What we need is the tip of a laser welding head, the last piece that the beam passes before the weld. It screws into a tube with an M12 × 1 thread 9 deep and an end face of Ø16. Take that face as zero; the beam runs down the middle.

The focus is at 55, and can be set up to 10 higher or lower while the lens stays in place. The beam narrows to it from at most 15 mm wide, 200 mm above the focus, and is swept 3.5 mm from side to side there. Argon at up to 0.5 bar comes down the same bore. Filler wire reaches the focus from behind at 35° to the beam. Its 6 mm guide passes 15 mm from the beam's axis at a depth of 34, and its tip ends about 8 above the focus.

The piece gets spatter and reflected light, and is changed by hand when worn. First fit is 300 a year, spares apart.

Copper reflects the stray beam, carries heat up into the tube and lets steel spatter break off. The shape is round throughout, so it is turned from both ends.

It ends at 34, which leaves 21 mm over the weld for the wire's tip. There the beam is 15 × 21/200 = 1.6 mm wide and swept about 3.1, so it needs 4.7 mm. The bore is Ø6 over the last 8 mm. At the top of that stretch the beam needs about 5.2, which still passes; above it the bore opens to Ø8.

The focus set 10 lower decides how long that stretch can be. If the Ø6 began at 20, the beam would need 15 × 45/210 + 3.5 × 165/200 = 6.1 mm there, 0.1 too much, and its edge would strike the step. So the Ø8 runs on to 26, where the beam needs 15 × 39/210 + 3.5 × 171/200 = 5.8 mm and passes with 0.1 to spare on each side.

Outside, a Ø14 body tapers over the last 12 mm to Ø8, to stay clear of the wire guide and give a view of the seam. The thread is 5 long behind a 2 mm undercut, so the shoulder can reach the tube's face. The undercut leaves a wall of 1.2 mm. The pull of the thread passes through it, so the nozzle should be tightened by hand only.

The model, in FreeCAD:

```python
"""Nozzle."""

import FreeCAD as App
import Part
from FreeCAD import Vector

NOZZLE = [(8, -7), (12, -7, 0.6), (12, -2), (10.4, -2), (10.4, 0), (14, 0, 0.4), (14, 22), (8, 34), (6, 34), (6, 26), (8, 26)]  # with the focus anywhere from 45 to 65, the bore passes the beam with a 3.5 sweep


def broken(points):
    """An outline of (d, z) or (d, z, chamfer) as plain (radius, 0, z) corners."""
    corners, out = [Vector(p[0] / 2, 0, p[1]) for p in points], []
    for k, (p, here) in enumerate(zip(points, corners)):
        ends = [corners[k - 1], corners[(k + 1) % len(corners)]]
        out += [here + (end - here).normalize() * p[2] for end in ends] if len(p) > 2 else [here]
    return out


def half_section(points):
    """The face that, turned about z, gives the round piece with this outline."""
    corners = broken(points)
    return Part.Face(Part.makePolygon(corners + corners[:1]))


result = half_section(NOZZLE).revolve(Vector(0, 0, 0), Vector(0, 0, 1), 360)
Part.show(result)
```
